- Needed: 400 a year, two per robot.
- Job: the centre block of a cardan joint in a robot's tool shaft. It holds four bearing pins at right angles. Datum is the joint's centre.
- Pins: hardened, 6 h5 × 16, tips 19 from the centre.
- A hardened hollow pin, 6 × 12 with a 4.8 bore, lies along the shaft axis. A 4 mm key passes through it to a screw beyond.
- Forks: ears 22 apart inside, up to 12 from the centre; 19 apart farther in, with the floor at 22.
- A 6 × 1.5 O-ring on each pin seals against the bearing cup, whose mouth is flush with the ear's inner face. It wants about a fifth of squeeze.
- The joint bends 40° and passes 47 N m, which is 1.6 kN on each pin. In a crash, 5 kN along the shaft puts 2.5 kN on each.

The seals set the width. With ears 22 apart, a block 19.6 wide leaves 1.2 mm on each side, which squeezes a 1.5 mm ring by 20%.

The thickness follows from the fork's step at 12. A section of 19.6 × 12 has its corners 11.5 from the centre, so it turns freely at any bend.

Three crossing holes are reamed 5.97 in a jig, which presses the 6 mm pins by up to 0.03. Each bearing pin sits 6.8 mm deep in the block, from 3 to 9.8, and its inner end just reaches the hollow pin. A lead-in of 0.3 starts the pins straight.

I mill the block from 42CrMo4, since the holes must keep their grip under 1.6 kN that reverses and 2.5 kN in a crash, and nickel plate it. The four upright edges carry 3 mm chamfers.

The part in build123d (millimetres):

```python
"""Cardan cross. The four trunnions are pressed in to a stop on the press, and then just touch a hollow pin through the middle."""

from build123d import *

LEAD_IN = 0.5
CROSS_W = 19.6
CROSS_T = 12
CROSS_CHAMFER = 3
CROSS_LEAD_IN = 0.3
TRUNNION_D = 6
TRUNNION_PRESS = 0.03
DOWN = (Align.CENTER, Align.CENTER, Align.MAX)
CUT = Mode.SUBTRACT


def lead_in(diameter, *mouths, size=LEAD_IN):
    with Locations(*mouths):
        Cone(diameter / 2, diameter / 2 + size, size, align=DOWN, mode=CUT)


CROSS_MOUTHS = [Rot(0, 0, a) * Pos(CROSS_W / 2, 0) * Rot(0, 90, 0) for a in range(0, 360, 90)] + [Pos(0, 0, CROSS_T / 2)]

with BuildPart() as cross:
    Box(CROSS_W, CROSS_W, CROSS_T)
    chamfer(cross.edges().filter_by(Axis.Z), CROSS_CHAMFER)
    for turn in ((0, 90, 0), (90, 0, 0), (0, 0, 0)):
        Cylinder((TRUNNION_D - TRUNNION_PRESS) / 2, CROSS_W, rotation=turn, mode=CUT)
    lead_in(TRUNNION_D - TRUNNION_PRESS, *CROSS_MOUTHS, size=CROSS_LEAD_IN)

result = cross.part
```
